The spray tank of a drone drains through a hole in its floor, and needs a threaded neck there for a cap.

Datum: the floor's outer face, z pointing out of the tank. The tank is HDPE, 3 mm thick, with a 25 mm hole in a flat at least 100 mm wide. The cap has a shallow trapezoidal thread, 50 × 3 mm and 0.9 deep, and presses a flat seal, 38 mm inside and 50.4 outside, on the neck's rim at z = 16. Its skirt comes down to z = 4.2. A basket strainer slips in from outside: a 20 mm body through the hole, and a rim 41 mm across that rests at z = 2.5 and ends level with the neck.

It sees pesticide and fertiliser, almost no pressure, and frequent opening by hand. 2,000 a year.

The neck must become one with the tank, so it is moulded in the same HDPE and spin-welded to the floor. Being round, it can be spun. A short spigot centres it in the 25 mm hole, and a flange 58 mm across and 2.2 thick gives the weld its area and stays below the cap's skirt.

The wall behind the thread is 3 mm. That leaves 42 mm inside for the strainer's 41 mm rim, and a 3 mm land at z = 16 for the seal. The floor at z = 2.5 carries the strainer. Its 20.3 mm bore guides the basket, with a chamfer to lead it in.

Three turns of thread end with their middle 2 mm and their upper edge 1 mm below the rim, so the cap finds its place before it engages. The mould parts through the axis to free the thread, with a core from each end.

CAD program (CadQuery, mm):

```python
"""Outlet neck. Spin-welded under the sump; z points out of the tank."""

import math
import cadquery as cq

LEAD_IN = 0.8
THREAD_DEPTH, THREAD_START = 0.9, 45  # the trapezoidal thread of neck and cap, shallow enough for the cap's to strip off its core
STRAINER_D = 20
OUTLET_HOLE = 25
OUTLET_D = 50
OUTLET_H = 16
OUTLET_PITCH = 3
OUTLET_TURNS = 3


def helix(crest, rise, land, pitch, start, turns):
    """A right-hand ridge or groove about z, with flanks of 30 degrees; its foot lies rise beyond its crest."""
    foot = land / 2 + abs(rise) * math.tan(math.radians(30))
    path = cq.Workplane(obj=cq.Wire.makeHelix(pitch, pitch, crest))
    turn = (
        cq.Workplane("XZ")
        .polyline([(crest, -land / 2), (crest + rise, -foot), (crest + rise, foot), (crest, land / 2)])
        .close()
        .sweep(path, isFrenet=True)
        .rotate((0, 0, 0), (0, 0, 1), THREAD_START)
    )
    return cq.Workplane("XY").newObject([turn.translate((0, 0, start + k * pitch)).val() for k in range(turns)])


r, hole, seat = OUTLET_D / 2 - THREAD_DEPTH, OUTLET_HOLE / 2, STRAINER_D / 2 + 0.15
neck = (
    cq.Workplane("XZ")
    .polyline([
        (seat, -3), (hole - 0.3, -3), (hole - 0.2, 0), (r + 5, 0), (r + 5, 2.2), (r, 2.8), (r, OUTLET_H),
        (r - 3, OUTLET_H), (r - 3.3, 2.5), (seat + LEAD_IN, 2.5), (seat, 2.5 - LEAD_IN),
    ])
    .close()
    .revolve(360, (0, 0, 0), (0, 1, 0))
)
thread = helix(
    OUTLET_D / 2,
    -(THREAD_DEPTH + 0.6),
    OUTLET_PITCH / 2 - 0.64,
    OUTLET_PITCH,
    OUTLET_H - 2 - OUTLET_TURNS * OUTLET_PITCH,
    OUTLET_TURNS,
)

result = neck.union(thread)
```
